Four copper bars, 10 mm thick and 80 mm high, pass on edge through a window 125 mm wide and 655 mm high in the 2 mm steel wall between a substation's transformer room and its 400 V room; this part closes the window round them from the transformer side and steadies them, one per substation, 150 a year. Seen from that side and measured from the window's lower left corner, the bars' middles lie 40 mm across at heights of 335, 455 and 575 mm for the phases, and 85 mm across at 115 mm for the neutral; the wall is flat for only 8.5 mm to the left of the window before it folds toward the viewer. The phases carry 1443 A, and a short circuit peaking at 50 kA drives neighbouring ones apart, up and down, with 2.3 kN at the wall.

The plate has to insulate, hold the bars and shut the window. Steel fitted closely round each bar would be heated by that bar's own field, so the plate is glass-polyester laminate, 8 mm thick, routed from sheet.

It measures 158 x 705 mm and laps the wall by 25 mm, but by only 8 mm on the left, where more would ride up on the fold. The lap is bedded in fire-stop sealant.

Each slot is 10.6 x 81 mm, which leaves 0.3 mm on either side of the bar and 0.5 mm above and below. The cutter would leave round corners, so these are drilled out at 6 mm and the square-edged bars go in. That leaves 4.6 mm of flat at each slot's end: 2300 / (4.6 x 8) = 62 MPa in a short circuit, which the laminate bears. Between two phase slots at least 33 mm of plate remain.

The plate alone wouldn't shut the window: each slot with its corner holes leaves 143 mm² open round its bar, 570 mm² in all, through which smoke and hot gas could pass from room to room. So once the bars are in, a bead of the same fire-stop sealant is run round each of them and pressed into the corner holes. This is done from the 400 V room, before the cabinets there are pushed up to the wall. The sealant is an alkoxy-curing silicone, which doesn't attack the copper, as acetoxy and oxime ones can, and gives as the bars lengthen with heat.

The model, in build123d:

```python
"""Link bushing plate. Shuts the partition's window, and braces the four links against short-circuit forces.

Seen from the transformer side, y runs to the right, z up, and x from the wall's face toward the viewer.
The window's lower left corner is at y = 455, z = 1115.
"""

import math
from build123d import *

BASE_H = 160
SILL_H = 20
PLINTH_H = 50
ROW_Z = BASE_H + PLINTH_H
BAR_W = 80
BAR_T = 10
LAMINATE_T = 8
SLOT_RELIEF = 6
FEED_Y = 480
LINK_Z = (1450, 1570, 1690)
LINK_WINDOW = ((455, 580), (1115, 1770))
NEUTRAL_Y = 535
CORE_STEPS = ((240, 70), (215, 126), (180, 172), (135, 210), (80, 236))
YOKE_H = CORE_STEPS[0][0]
PAD_T = 10
FOOT_Z = -YOKE_H - PAD_T
BED_T = SILL_H
STAR_BAR_Z = 960
TR_Z = BASE_H + BED_T + PLINTH_H - FOOT_Z
NEUTRAL_LINK_Z = TR_Z + STAR_BAR_Z - ROW_Z
X = Vector(1, 0, 0)
Y = Vector(0, 1, 0)
CUT = Mode.SUBTRACT


def about(size, middle=0):
    """The two ends of a size that lies evenly about its middle."""
    return middle - size / 2, middle + size / 2


def outline(points):
    """A closed sketch through (u, v) corners; (u, v, radius) is a rounded one."""
    spots, corners = [Vector(*p[:2]) for p in points], []
    for k, (point, at) in enumerate(zip(points, spots)):
        back, on = (spots[k - 1] - at).normalized(), (spots[(k + 1) % len(spots)] - at).normalized()
        radius, half = point[2] if len(point) > 2 else 0, math.radians(back.get_angle(on)) / 2
        reach = radius / math.tan(half)
        corners.append([at + back * reach, at + (back + on).normalized() * (radius / math.sin(half) - radius), at + on * reach] if radius else [at])
    sides = [Edge.make_line(a[-1], b[0]) for a, b in zip(corners[-1:] + corners, corners) if (b[0] - a[-1]).length > 1e-6]
    with BuildSketch() as sketch:
        make_face(sides + [Edge.make_three_point_arc(*corner) for corner in corners if len(corner) > 1])
    return sketch.sketch


def oblong(us, vs, radius=0):
    """A rectangle between two pairs of ends, with rounded corners."""
    return outline([(us[0], vs[0], radius), (us[1], vs[0], radius), (us[1], vs[1], radius), (us[0], vs[1], radius)])


def prism(sketch, axis, ends, mode=Mode.ADD):
    """Extrudes a sketch between two ends along X (drawn in y, z), Y (in x, z) or Z (in x, y)."""
    plane = Plane.YZ if axis == X else Plane.XZ if axis == Y else Plane.XY
    extrude(Pos(axis * ends[0]) * plane.location * sketch, ends[1] - ends[0], dir=axis, mode=mode)


def bar_slot(us, vs):
    """A routed slot for a square-edged bar, drilled at its corners."""
    with BuildSketch() as sketch:
        add(oblong(us, vs))
        with Locations(*((u, v) for u in us for v in vs)):
            Circle(SLOT_RELIEF / 2)
    return sketch.sketch


# Once the bars are in, a bead of fire-stop sealant round each closes what its slot leaves open.
LINK_SLOTS = [(about(BAR_T + 0.6, y + BAR_T / 2), about(BAR_W + 1, z)) for y, z in [(NEUTRAL_Y, NEUTRAL_LINK_Z), *((FEED_Y + BAR_T, z) for z in LINK_Z)]]

(near, far), (foot, head) = LINK_WINDOW
with BuildPart() as piece:
    prism(oblong((near - 8, far + 25), (foot - 25, head + 25), 8), X, (0, LAMINATE_T))
    for ys, zs in LINK_SLOTS:
        prism(bar_slot(ys, zs), X, (0, LAMINATE_T), CUT)

result = piece.part
```
